The arms of a waiter robot are bolted on through holes in their outer shells, and each shoulder needs a lid over those holes.

- Four holes of 12 mm lie on a 60 mm circle about the shoulder's axis.
- On the axis there is an M4 thread in a post, directly behind the 2 mm shell, which has a 4.5 mm hole.
- The shell bulges, and is symmetric about the arm's length, which leans 29 degrees from upright.
- One part must serve left and right: 300 a year.
- The depot takes it off with a hand tool to remove an arm.
- It is the widest point of the robot, so door frames will scrape it. It should stand out as little as possible.

Since the shell is symmetric about the arm, a lid that is symmetric about the same line fits both sides after half a turn. An oval does that, and its long axis lies along the arm.

The holes reach 36 mm from the axis. The oval is 116 by 82 mm, so even across its short axis it laps them by about 5 mm.

It is 1.5 mm ABS, vacuum formed to the shell's own curve, so that it lies flat on the paint and adds little width. One M4 screw through a 4.5 mm hole in the middle pulls it and the shell against the post, and the bulge under an oval lid keeps it from turning. A scraped cap is one screw to change. It is painted as a separate piece, in its own colour.

CAD program (CadQuery, mm):

```python
"""Shoulder cap, drawn in its place on the right arm.

The origin lies on the floor, in the robot's middle plane. The robot faces -X, its right side is +Y, and Z is up.
The shoulder's axis runs along Y, through X = 50 and Z = 1082.
"""

import math
import cadquery as cq

COVER_WALL = 1.5
BOND = 0.1
ARM_Y, ARM_LEAN, UPPER_ARM = 270, 29, 240
SHOULDER_X, SHOULDER_Z = 50, 1082
ELBOW_X, ELBOW_Z = SHOULDER_X - UPPER_ARM * math.sin(math.radians(ARM_LEAN)), SHOULDER_Z - UPPER_ARM * math.cos(math.radians(ARM_LEAN))
LIMB = dict(span=(-26, 336), width=(62, 20, 42, 62, 92), outer=0.718)
CAP_SIZE = (116, 82)
# The upper arm's frame: X from the elbow to the shoulder, Z outward
ARM = cq.Plane(
    origin=(ELBOW_X, ARM_Y, ELBOW_Z),
    xDir=(math.sin(math.radians(ARM_LEAN)), 0, math.cos(math.radians(ARM_LEAN))),
    normal=(0, 1, 0),
)


def steps(a, b, count):
    return [a + (b - a) * k / count for k in range(count + 1)]


def oval(workplane, size):
    """A four-arc oval."""
    a, b = size[0] / 2, size[1] / 2
    r = 0.8 * b
    big = ((a - r) ** 2 + b * b - r * r) / (2 * (b - r))
    reach = math.hypot(a - r, big - b)
    x, y = (a - r) * (1 + r / reach), (big - b) * r / reach
    return (
        workplane
        .moveTo(x, -y)
        .threePointArc((a, 0), (x, y))
        .threePointArc((0, b), (-x, y))
        .threePointArc((-a, 0), (-x, -y))
        .threePointArc((0, -b), (x, -y))
        .close()
    )


def bezier(values, a):
    n, t = len(values) - 1, (a + 1) / 2
    return sum(math.comb(n, k) * t ** k * (1 - t) ** (n - k) * v for k, v in enumerate(values))


def limb(along, turn):
    """The skin of the upper arm's outer half: along from -1 to 1, turn degrees from its ridge."""
    reach = math.sqrt(1 - along * along)
    across, out = reach * math.sin(math.radians(turn)), reach * math.cos(math.radians(turn))
    width = bezier(LIMB["width"], along)
    return cq.Vector(bezier(LIMB["span"], along), width * across, LIMB["outer"] * width * (out - 0.08) / 0.92)


def normal(point, a, b):
    return (point(a + 1e-3, b) - point(a - 1e-3, b)).cross(point(a, b + 1e-3) - point(a, b - 1e-3)).normalized()


def lifted(station, turn, lift):
    """The skin lifted along its normal, where it crosses a station of the arm."""
    start, end = LIMB["span"]
    along = (2 * station - start - end) / (end - start)
    for _ in range(12):
        p = limb(along, turn) + normal(limb, along, turn) * lift
        along += 2 * (station - p.x) / (end - start)
    return p.y, p.z


def core(lift):
    """The solid under the lifted skin, about the shoulder."""
    sections = []
    for station in steps(UPPER_ARM - 64, UPPER_ARM + 64, 16):
        points = [lifted(station, turn, lift) for turn in steps(-64, 64, 16)]
        section = (
            cq.Workplane("YZ", origin=(station, 0, 0))
            .spline(points, parameters=[float(k) for k in range(len(points))])
            .lineTo(points[-1][0], 0)
            .lineTo(points[0][0], 0)
            .close()
        )
        sections.append(section.val())
    return cq.Workplane(obj=cq.Solid.makeLoft(sections))


cap = (
    oval(cq.Workplane("XY", origin=(UPPER_ARM, 0, 10)), CAP_SIZE)
    .extrude(50)
    .intersect(core(BOND / 2 + COVER_WALL))
    .cut(core(BOND / 2))
    .cut(cq.Workplane("XY", origin=(UPPER_ARM, 0, 0)).circle(4.5 / 2).extrude(70))
)

result = cq.Workplane(obj=cap.solids().val().moved(cq.Location(ARM)))
```
